Each end of a brush roller runs in a bush between two brush segments. Your part holds that bush on the frame.

Datum: on the roller's axis, in the plane of the frame's end face; x outboard, z up, mm. The frame is an 8 mm plate below the axis, its top at z −57; its end face has two M4 threads at y ±11, z −61. The bush is 18 mm outside, with 4 mm in the seat and a 1 mm flange, 24 across, on the outboard side.

The gap between the turning segments runs from x −1 to 6. On both sides bristles sweep a radius of 49 mm. With the roller's whole 30 N at its tip, the bush passes on 55 N in any direction across the axis.

Crews take it off from outboard to change brushes. Sea water. 240 a year.

The gap is 7 mm, and the bush's flange takes 1 mm of it. A 4 mm plate leaves 1 mm on each side and matches the bush's seat. It is milled from aluminium 6061-T6 in two set-ups and hard anodised.

Below the axis the plate is 36 mm wide. A sideways 55 N, 61 mm above the screws, bends it in its stiff direction: 3,360 / (4 × 36² / 6) = 4 MPa. Round the 18 mm bore it widens to a disc 60 mm across.

A small foot, 4 × 3.7 mm, reaches inboard over the frame plate. Its underside, at z −56.7, stands 0.3 mm clear of the plate's top. Its top lies 53 mm below the axis, 4 mm clear of the bristles. The screw holes are 4.8 mm for M4, so that the shaft can set the bush in line before the screws are tightened. The gap under the foot lets it do so downward too. A foot that rests on the plate allows only sideways and upward. The bush has only 0.08 mm of play round the shaft; if the plate then lies too high by more than that, the bush pinches.

The foot is thus only a stop, and the screws carry the load by friction. The sideways 55 N is the worst: 3,360 / 22 = 153 N up or down at each screw, with 28 N across, 155 N together. An M4 screw tightened to 2 N·m clamps with about 2,500 N, which holds 375 N at a friction of 0.15.

The part in FreeCAD (millimetres):

```python
"""Roller support. Its foot stands just clear of the frame plate (the carrier), and it is screwed to the plate's end from outboard.

Drawn from the roller's middle: z runs outboard along the axis, with the frame's end face at z = 135, and y is up.
"""

import math

import FreeCAD as App
import Part
from FreeCAD import Vector

SIDES = (-1, 1)
ROLLER_Z = 216
SUPPORT_X, SUPPORT_T, SUPPORT_R, SUPPORT_W, SUPPORT_FOOT, SUPPORT_BORE = 135, 4, 30, 36, (8, 4), 18
SUPPORT_SCREW = 11
SUPPORT_HOLE = 4.8
SUPPORT_GAP = 0.3  # under the foot, so that the shaft can set the bush downward too
PLATE_Z = (76, 151)
CARRIER_T = 8
CARRIER_Z, SUPPORT_SCREW_Z = PLATE_Z[1] + CARRIER_T, PLATE_Z[1] + CARRIER_T / 2


def bored(d, depth, place):
    """A plain hole below its place."""
    return Part.makeCylinder(d / 2, depth, place - Vector(0, 0, depth))


drop, low = CARRIER_Z - ROLLER_Z, PLATE_Z[1] - ROLLER_Z

# The round head runs into the straight leg through a fillet on each side
half, r = SUPPORT_W / 2, 6
angle = math.acos((half + r) / (SUPPORT_R + r))
fillet_y = -(SUPPORT_R + r) * math.sin(angle)


def point(x, y):
    return Vector(x, y, SUPPORT_X)


leg = [point(s * half, fillet_y) for s in SIDES]
middle = [point(s * (half + r - r * math.cos(angle / 2)), fillet_y + r * math.sin(angle / 2)) for s in SIDES]
head = [point(s * SUPPORT_R * math.cos(angle), -SUPPORT_R * math.sin(angle)) for s in SIDES]
side = Part.Wire([
    Part.LineSegment(leg[0], point(-half, low)).toShape(),
    Part.LineSegment(point(-half, low), point(half, low)).toShape(),
    Part.LineSegment(point(half, low), leg[1]).toShape(),
    Part.Arc(leg[1], middle[1], head[1]).toShape(),
    Part.Arc(head[1], point(0, SUPPORT_R), head[0]).toShape(),
    Part.Arc(head[0], middle[0], leg[0]).toShape(),
])
support = Part.Face(side).extrude(Vector(0, 0, SUPPORT_T))

foot = Part.makeBox(
    SUPPORT_W, SUPPORT_FOOT[1] - SUPPORT_GAP, SUPPORT_FOOT[0] - SUPPORT_T,
    Vector(-SUPPORT_W / 2, drop + SUPPORT_GAP, SUPPORT_X + SUPPORT_T - SUPPORT_FOOT[0]),
)
support = support.fuse(foot).removeSplitter()

support = support.cut(bored(SUPPORT_BORE, SUPPORT_T, Vector(0, 0, SUPPORT_X + SUPPORT_T)))
for s in SIDES:
    support = support.cut(bored(SUPPORT_HOLE, SUPPORT_T, Vector(s * SUPPORT_SCREW, SUPPORT_SCREW_Z - ROLLER_Z, SUPPORT_X + SUPPORT_T)))

result = support
Part.show(result)
```
